Each of the robot's two cabin doors is locked by a solenoid bolt that hangs under the cabin's ceiling plate. Design what holds it there.

Coordinates: x, y from the body's axis, front negative; heights from the plate's underside. The 3 mm plate has two 3.4 mm holes at x 166, y −158 and −116, and screws come from above. The solenoid is 17 × 28 × 27 mm (x, y, height), centred at x 164.5, y −151, with its top 9 mm below the plate. Its left face has two M3 threads at y −160 and −142, 22.5 mm down. The bolt comes out of the bottom.

The cabin's side wall ends at x 149.5, and goods mustn't touch the lock. Someone prying at the door pulls the bolt forward with 100 N, about 42 mm below the plate. Indoors, 4,000 a year.

Two faces at right angles need joining, so this is an angle with one bend: 3 mm DC01, laser cut, zinc plated.

The upright leg lies against the solenoid's left face, between x 153 and 156. That leaves 3.5 mm to the cabin wall. It ends 34 mm down, 2 mm short of the solenoid's bottom, so it stays out of the bolt's way. The prying force acts in the plane of this leg, its stiff direction.

The foot is 56 mm long, 7 mm past each screw's centre. The screws stand 42 mm apart and only 1.5 mm from the bolt's line, so a forward pull hardly twists the bracket. The pull puts about 100 × 42 / 42 = 100 N on a foot screw.

The foot is tapped M3: 3 mm of steel gives six turns of thread, and no nut has to be held in the 6 mm gap above the solenoid.

The model, in FreeCAD:

```python
"""Latch bracket."""

import math

import FreeCAD as App
import Part
from FreeCAD import Vector

SIDES = (-1, 1)
CLEAR = {3: 3.4, 4: 4.5, 5: 5.5, 6: 6.6, 8: 9}
SHEET = 3
LATCH, LATCH_AT, LATCH_DROP, LATCH_PITCH = (17, 28, 27), (164.5, -151), 36, 18
LATCH_BACK = LATCH_AT[0] - LATCH[0] / 2 - SHEET
LATCH_FEET = [(166, -158), (166, -116)]
LATCH_SCREWS = [(LATCH_AT[1] + s * LATCH_PITCH / 2, LATCH[2] / 2 - LATCH_DROP) for s in SIDES]


def folded(x, y, width, drop, t):
    """The section of a sheet at y, bent at an inner radius of one thickness."""
    bend = Vector(x + 2 * t, y, -2 * t)

    def on_bend(radius, angle):
        a = math.radians(angle)
        return bend + Vector(radius * math.cos(a), 0, radius * math.sin(a))

    outer = [on_bend(2 * t, angle) for angle in (90, 135, 180)]
    inner = [on_bend(t, angle) for angle in (180, 135, 90)]
    foot = [Vector(x, y, -drop), Vector(x + t, y, -drop)]
    tip = [Vector(x + width, y, -t), Vector(x + width, y, 0)]
    edges = [
        Part.Arc(*outer).toShape(),
        Part.makeLine(outer[-1], foot[0]),
        Part.makeLine(foot[0], foot[1]),
        Part.makeLine(foot[1], inner[0]),
        Part.Arc(*inner).toShape(),
        Part.makeLine(inner[-1], tip[0]),
        Part.makeLine(tip[0], tip[1]),
        Part.makeLine(tip[1], outer[0]),
    ]
    return Part.Face(Part.Wire(edges))


section = folded(LATCH_BACK, LATCH_AT[1] - LATCH[1] / 2, 20, LATCH_DROP - 2, SHEET)
part = section.extrude(Vector(0, 56, 0))

holes = [Part.makeCylinder(3 / 2, SHEET, Vector(x, y, -SHEET)) for x, y in LATCH_FEET]
holes += [
    Part.makeCylinder(CLEAR[3] / 2, SHEET, Vector(LATCH_BACK, y, z), Vector(1, 0, 0))
    for y, z in LATCH_SCREWS
]

result = part.cut(holes)
Part.show(result)
```
